The upright pin on which a glass lifter's twin rear wheels steer. 150 a year; wet, dirty floors.

Heights above ground, on the pin's axis:
- 203 mm: a 45 mm cross axle, wheels 177 mm to each side.
- 356 to 362 mm: a shaft seal with 70 mm bore.
- 363 to 383 and 745 to 765 mm: tapered roller bearings, 50 mm bore, set by an M45 × 1.5 nut above the upper one.
- 712 to 720 mm: a fixed disc round the pin's housing. The steering lock, a peg through the arm's hub 75 mm ahead of the axis, drops into it.
- 800 to 850 mm: the steering arm's hub, 35 mm bore, with an M12 cross bolt at 825 mm. A cap welded under it carries the same bore down to 780 mm.

Loads:
- 8 kN on each wheel, or 11 kN on one alone at a sill.
- The drive may push 5.5 kN lengthwise at axle height. Against one wheel with the steering locked, that sends 0.97 kN m of torque up to the arm. The lock holds it at 75 mm, so it also pushes the arm sideways with 13 kN at the disc's height.

One turned bar of S355, 692 mm long, steps down from foot to top so that seal, bearings, nut and hub go on from above. S355 also welds readily to the axle.

The foot is 70 mm: the seal runs on it, and it leaves 12.5 mm of steel on each side of the 45 mm axle hole. Its shoulder carries the lower bearing. That seat is 0.03 mm oversize for a press fit; the upper one is plain 50 mm, so the nut can slide its bearing to set the play. Between them the shaft is relieved to 49 mm.

Bending there is 11 kN × 177 mm one way and 5.5 kN × 170 mm the other, together 2.2 kN m. Over 11.5 cm³ that is about 190 MPa.

The top is 39.8 mm with a 12.2 mm cross hole. Locked-steering torque gives it about 110 MPa of shear. The lock's side force, borne by the two ends of the 70 mm long bore, adds 0.30 kN m at the hole, or about 91 MPa of bending. Together they make about 210 MPa, and S355 in a bar this thick yields at 325 MPa.

This is the pin's weakest spot, and it sets the size of the top. At 34.8 mm, to suit a 35 mm bore, shear would be about 177 MPa and bending about 150 MPa, together about 340 MPa: 5% over yield.

So hub and cap need a 40 mm bore, which is asked of the steering arm's designer. This pin does not enter a 35 mm bore, so none should be made before the wider one is agreed. The cap rests on the pin's shoulder at 779 mm, where the thicker top leaves a ledge 1.6 mm wide; the bore's lower edge may therefore have a chamfer of 0.5 mm at most.

The part in CadQuery (millimetres):

```python
"""Kingpin."""

import cadquery as cq

BEARING_FIT = 0.03
REAR_R = 203
KING_FOOT_Z = 158
KING_LOW = 363
KING_HIGH = 765
ARM_Z = 800
ARM_H = 50
REAR_AXLE_D = 45


def drill(d, z):
    """A cutter along y, right through the pin at height z."""
    return cq.Workplane("XZ", origin=(0, 0, z)).circle(d / 2).extrude(40, both=True)


top, shoulder, seat = ARM_Z + ARM_H, KING_HIGH + 14, (50 + BEARING_FIT) / 2
profile = [
    (0, KING_FOOT_Z), (33, KING_FOOT_Z), (35, KING_FOOT_Z + 2), (35, KING_LOW - 1), (34, KING_LOW), (seat, KING_LOW), (seat, KING_LOW + 25), (24.5, KING_LOW + 26),
    (24.5, KING_HIGH - 26), (25, KING_HIGH - 25), (25, KING_HIGH - 5), (24.5, KING_HIGH - 4), (21, KING_HIGH - 4), (21, KING_HIGH - 1), (22.5, KING_HIGH - 1),
    (22.5, shoulder - 1), (21.5, shoulder), (19.9, shoulder), (19.9, top - 1), (18.9, top), (0, top),  # M45 x 1.5 for a KMK9 nut
]

result = (
    cq.Workplane("XZ")
    .polyline(profile)
    .close()
    .revolve(360, (0, 0, 0), (0, 1, 0))
    .cut(drill(REAR_AXLE_D, REAR_R))
    .cut(drill(12.2, ARM_Z + ARM_H / 2))
)
```
